Only one of these is needed a year: the piece that tilts a robot's camera. Its origin is the tilt axis; the camera looks along −y, x is to the right, z up.

The camera is 21 mm square and 12 mm deep without its lens, weighing 11 g, with its back at y = −16.5. M2 threads sit in both sides at y = −22.5, z = 0. Its lead leaves from the back and has to go out to the right.

A micro servo behind the camera turns it. The servo's single-arm horn is 1.5 mm thick, with a 7 mm hub and an arm that ends in a 4 mm round centred 9 mm from the axis. It points down and lies at x = 10.5 to 12; an M2 screw holds it from the right. Servo and mast fill the space from x = −18.4 to 8.3, up to 8.5 mm in front of the axis and 11.5 mm above it.

The camera must tilt 30° down and 60° up without touching them.

With 11 g to carry, clearance decides the shape. The camera sits in a printed PETG U: two cheeks 4 mm thick and a back wall 2 mm thick, 14 mm high round the camera.

The back wall's rear face is 14.5 mm from the axis. At 30° down its lower corner comes to 9.1 mm in front of the axis, which clears the mast by about 0.5 mm. A wall that reached 1.2 mm lower would touch.

Only the right cheek runs back to the axis, because the servo fills the space on the left. It reaches 13 mm below the axis, so that the whole horn fits in a pocket on its inner face. The pocket takes the torque, and the screw only holds the cheek on, over 1.25 mm of plastic.

The camera's screws sit in counterbores with 2 mm under their heads. An opening in the back wall and a slot in the right cheek let the lead out. The piece is printed on its top face with the cheeks upright.

The part in CadQuery (millimetres):

```python
"""Camera cradle. Its origin is on the tilt axis; the camera looks along -y. The right cheek sits on the horn."""

import cadquery as cq

M2_CLEAR = 2.4
MH_HUB = 7
MH_TIP = 4
MH_REACH = 9
MH_T = 1.5
MH_FLOOR = 1.25  # printed wall between a micro horn and its screw's head
CAMERA_SEAT = 2  # cheek under the head of a camera's screw
CAMERA_W = 21
CAMERA_L = 12
CAMERA_BACK = 16.5
CHEEK_T, CHEEK_H, CRADLE_BACK, CHEEK_HUB = 4, 14, 2, 13
CAMERA_SCREW = CAMERA_BACK + CAMERA_L / 2


def micro_horn(plane, play):
    return (
        cq.Workplane(plane)
        .circle(MH_HUB / 2 + play)
        .extrude(MH_T)
        .pushPoints([(MH_REACH / 2, 0)])
        .slot2D(MH_REACH + MH_TIP + 2 * play, MH_TIP + 2 * play)
        .extrude(MH_T)
    )


w, h, front = CAMERA_W / 2, CHEEK_H / 2, -CAMERA_SCREW - 4
back = CRADLE_BACK - CAMERA_BACK

cradle = (
    cq.Workplane("XY")
    .polyline([
        (-w - CHEEK_T, front), (-w, front), (-w, -CAMERA_BACK), (w, -CAMERA_BACK),
        (w, front), (w + CHEEK_T, front), (w + CHEEK_T, back), (-w - CHEEK_T, back),
    ])
    .close()
    .extrude(h, both=True)
)

cheek = (
    cq.Workplane("YZ", origin=(w, 0, 0))
    .polyline([
        (front, -h), (-CAMERA_BACK, -h), (-h - 1, -CHEEK_HUB), (h - 2, -CHEEK_HUB),
        (h, 2 - CHEEK_HUB), (h, h - 3), (h - 3, h), (front, h),
    ])
    .close()
    .pushPoints([(4.5 - CAMERA_BACK, -2)])  # the camera's lead leaves here
    .slot2D(6, 3, 90)
    .extrude(CHEEK_T)
)
window = cq.Workplane("XY").box(w, CRADLE_BACK, 6).translate((w / 2 - 1, back - CRADLE_BACK / 2, -2))
side = cq.Plane(origin=(w, 0, 0), xDir=(0, 0, -1), normal=(1, 0, 0))

cradle = cradle.union(cheek).cut(window).cut(micro_horn(side, 0.1))

right = cq.Workplane("YZ", origin=(w + CHEEK_T, 0, 0))
left = cq.Workplane("ZY", origin=(-w - CHEEK_T, 0, 0))
result = (
    cradle.copyWorkplane(right)
    .pushPoints([(0, 0)])
    .cboreHole(M2_CLEAR, 4.6, CHEEK_T - MH_T - MH_FLOOR, CHEEK_T)
    .pushPoints([(-CAMERA_SCREW, 0)])
    .cboreHole(M2_CLEAR, 4.6, CHEEK_T - CAMERA_SEAT, CHEEK_T)
    .copyWorkplane(left)
    .pushPoints([(0, -CAMERA_SCREW)])
    .cboreHole(M2_CLEAR, 4.6, CHEEK_T - CAMERA_SEAT, CHEEK_T)
)
```
